We build 200,000 phone clamps a year for a remote control, and this is the moving jaw that grips the phone's upper edge. Phones are up to 11 mm thick.

Datum: the clamp's hinge axis at mid-width, clamp closed; y up, z toward the user. The jaw travels 23 mm up a sliding plate, 1.2 mm thick with its back at z -25.35, that spans x ±15.1 and y -2.5 to 37. Its own side walls stand forward at x ±12.5 to ±13.7, as far as z -21.55. The plate has a middle slot, 2.4 mm wide, from y 6 to 31.5, for limiting the travel. A screw head stands 1.7 mm out of its back at y 1.

Two springs, 4.4 mm across, pull the jaw down with about 6 N in all on a 72 mm phone. They lie at x ±5, z -21.5, in front of the plate, and end near y 34. The plate has 3.8 mm slots there, open at the top. The phone's back rests at z -17.55 on the clamp's fixed base, a plate whose back is at z -18.95. Folded, the clamp lies on the remote's face, so nothing may pass z -3.35.

The phone pushes about 10 mm in front of the springs' line, so 6 N tries to tip the jaw with some 60 N mm. Four hooks, centred 11 mm apart, hold the jaw to the plate's edges with 0.1 mm of play. The head tips back, so the upper pair bears on the plate's front and the jaw's foot, 14.5 mm lower, on its back, each with about 4 N. The hooks end at y 14, so even after 23 mm of travel they are all still on the plate.

The jaw is an ABS moulding. Its back plate is 1.2 mm thick, and the side walls run forward past the slide, which stiffens it and covers the springs. The head has a channel 13 mm deep behind a 1.2 mm lip, formed by two slides. Pockets cored from behind keep its thick part to walls of 1.2 mm, and 1.7 mm along the ridge on top, against sink marks.

Two headed pegs pass through the plate's open slots and hold the springs. A 2 mm screw at y 7.5 runs in the middle slot and stops the jaw at 23 mm. A notch at the foot clears the other screw's head.

CAD program (FreeCAD, mm):

```python
"""Clamp jaw."""

import math

import FreeCAD as App
import Part
from FreeCAD import Vector

SHELL = 1.2
DRAFT = 0.8
PIN_DRAFT = 0.6
SLOPE = math.tan(math.radians(DRAFT))
PILOT = {1.4: 1.1, 1.7: 1.35, 2: 1.6}  # cored holes for thread-forming screws
RC_WALL = 1.4
CHEQUER_H = 0.15
HINGE_AT = (0, 68.5, -3.2)
REST_Y = 64.8
CLAMP_HALF = 16.7
CLAMP_L = 37
JAW_H = 6.2
CLAMP_DEPTH = 13
RAIL_X, RAIL_H, RAIL_LIP, RAIL_PLAY, HOOKS, STOP_Y = 11, 5.1, 1.4, 0.1, (1, 12), (1, 7.5)
SPRING_X = 5
SPRING_PEGS = (0.3, 34.5)
PEG_D = 3
PEG_HEAD = 3.4
CLAMP_HEEL, LIP_Z = REST_Y - HINGE_AT[1], HINGE_AT[2] - CHEQUER_H
CLAMP_FACE = LIP_Z - SHELL - CLAMP_DEPTH
PLATE_Z = CLAMP_FACE - RC_WALL
RAIL_Z = PLATE_Z - RAIL_H
JAW_Z = RAIL_Z - 2 * (RAIL_PLAY + SHELL)


def both(shape):
    """A shape and its mirror image on the other side of x = 0."""
    return [shape, shape.mirror(Vector(0, 0, 0), Vector(1, 0, 0))]


def rect(x0, x1, y0, y1, z, radius=0.0):
    """A closed rectangular wire at height z, with rounded corners if radius is given."""
    if not radius:
        return Part.makePolygon([Vector(x0, y0, z), Vector(x1, y0, z), Vector(x1, y1, z), Vector(x0, y1, z), Vector(x0, y0, z)])
    bends = []
    for x, y, angle in (
        (x0 + radius, y0 + radius, 180),
        (x1 - radius, y0 + radius, 270),
        (x1 - radius, y1 - radius, 0),
        (x0 + radius, y1 - radius, 90),
    ):
        turns = [math.radians(angle + step) for step in (0, 45, 90)]
        bends.append([Vector(x + radius * math.cos(a), y + radius * math.sin(a), z) for a in turns])
    edges = []
    for bend, following in zip(bends, bends[1:] + bends[:1]):
        edges.append(Part.Arc(*bend).toShape())
        edges.append(Part.LineSegment(bend[2], following[0]).toShape())
    return Part.Wire(edges)


def pad(x0, x1, y0, y1, z0, z1, radius=0.0, draft=0.0):
    """Extrudes a rectangle from z0 to z1; it narrows by draft on the way."""
    start = rect(x0, x1, y0, y1, z0, radius)
    if not draft:
        return Part.Face(start).extrude(Vector(0, 0, z1 - z0))
    inset = abs(z1 - z0) * math.tan(math.radians(draft))
    end = rect(x0 + inset, x1 - inset, y0 + inset, y1 - inset, z1, radius and radius - inset)
    return Part.makeLoft([start, end], True, True)


def spring_pegs(y, z0, z1):
    profile = [(0, z0), (PEG_D / 2 + 0.05, z0), (PEG_D / 2, z1 - 1.3), (PEG_HEAD / 2, z1 - 0.9), (PEG_HEAD / 2, z1 - 0.4), (PEG_D / 2, z1), (0, z1), (0, z0)]
    face = Part.Face(Part.makePolygon([Vector(SPRING_X + r, y, z) for r, z in profile]))
    return both(face.revolve(Vector(SPRING_X, y, 0), Vector(0, 0, 1), 360))


def stage_edge(stage):
    """Half the width of the rails that the slide (1) or the jaw (2) runs on."""
    return RAIL_X + RAIL_LIP + (stage - 1) * (RAIL_PLAY + SHELL + RAIL_LIP)


def hook_windows(stage, back):
    """The windows through which the mould forms the hooks."""
    edge = stage_edge(stage) + RAIL_PLAY
    windows = []
    for y in HOOKS:
        windows += both(pad(edge - RAIL_LIP, edge, y - 2, y + 2, back, back + 2 * (SHELL + RAIL_PLAY)))
    return windows


def stage_plate(stage, back, half):
    """A plate with two side walls, whose four hooks reach round the rails in front of it."""
    edge, foot, top = stage_edge(stage) + RAIL_PLAY, CLAMP_HEEL + SHELL, back + 3 * SHELL + 2 * RAIL_PLAY
    plate = pad(-half, half, foot, CLAMP_L, back, back + SHELL)
    parts = both(pad(edge, edge + SHELL, foot, CLAMP_L, back + SHELL, top))
    for y in HOOKS:
        parts += both(pad(edge - RAIL_LIP, edge, y - 2, y + 2, top - SHELL, top))
    return plate.multiFuse(parts).removeSplitter().cut(hook_windows(stage, back))


def waisted(half, low, high):
    """Corners of a band from -half to half that narrows by the pin draft toward its middle."""
    inset = half * math.tan(math.radians(PIN_DRAFT))
    return [(-half, low), (0, low + inset), (half, low), (half, high), (0, high - inset), (-half, high), (-half, low)]


def jaw_mouth():
    """The channel behind the jaw's lip, which takes the phone's upper edge."""
    half = CLAMP_HALF + 1
    plan = [Vector(x, y, CLAMP_FACE - 1) for x, y in waisted(half, CLAMP_L - 0.6, CLAMP_L + JAW_H - RC_WALL)]
    front = [Vector(x, CLAMP_L - 2, z) for x, z in waisted(half, CLAMP_FACE, LIP_Z - SHELL)]
    channel = Part.Face(Part.makePolygon(plan)).extrude(Vector(0, 0, CLAMP_DEPTH + 2))
    return channel.common(Part.Face(Part.makePolygon(front)).extrude(Vector(0, JAW_H + 2, 0)))


def jaw_pockets():
    return both(pad(0.6, CLAMP_HALF - 0.7, CLAMP_L + SHELL, CLAMP_L + JAW_H - SHELL, JAW_Z, CLAMP_FACE - SHELL, 0.5, PIN_DRAFT))


top = CLAMP_L + JAW_H
edge = stage_edge(2) + RAIL_PLAY
jaw = stage_plate(2, JAW_Z, edge + SHELL)

# its side walls run on up to the base, which stiffens it and covers the springs
walls = both(pad(edge, edge + SHELL, CLAMP_HEEL + SHELL, CLAMP_L + 0.5, JAW_Z + 3 * SHELL + 2 * RAIL_PLAY, PLATE_Z - 0.3, draft=PIN_DRAFT))
jaw = jaw.multiFuse(walls).removeSplitter()
foot_x = edge + SHELL
head_x = foot_x - (PLATE_Z - JAW_Z) * SLOPE
section = [(foot_x, JAW_Z), (head_x, PLATE_Z), (-head_x, PLATE_Z), (-foot_x, JAW_Z), (foot_x, JAW_Z)]
jaw = jaw.common(Part.Face(Part.makePolygon([Vector(x, -120, z) for x, z in section])).extrude(Vector(0, 240, 0)))

jaw = jaw.fuse(pad(-CLAMP_HALF - 0.5, CLAMP_HALF + 0.5, CLAMP_L - 0.02, top, JAW_Z, LIP_Z, 0.6, PIN_DRAFT))
jaw = jaw.fuse(pad(-14, 14, top - 1, top + 0.5, JAW_Z, LIP_Z - 1.5, 0.5, PIN_DRAFT)).removeSplitter()
jaw = jaw.cut(jaw_pockets())
jaw = jaw.cut(jaw_mouth())
jaw = jaw.multiFuse(spring_pegs(SPRING_PEGS[1], JAW_Z + SHELL, PLATE_Z - 0.3))
jaw = jaw.cut(pad(-2.3, 2.3, CLAMP_HEEL - 3, STOP_Y[0] + 2.3, JAW_Z, JAW_Z + SHELL, 2))
jaw = jaw.fuse(Part.makeCylinder(4.2 / 2, 2, Vector(0, STOP_Y[1], JAW_Z - 2)))
jaw = jaw.cut(Part.makeCylinder(PILOT[2] / 2, 2 + SHELL, Vector(0, STOP_Y[1], JAW_Z - 2)))

result = jaw.removeSplitter()
Part.show(result)
```
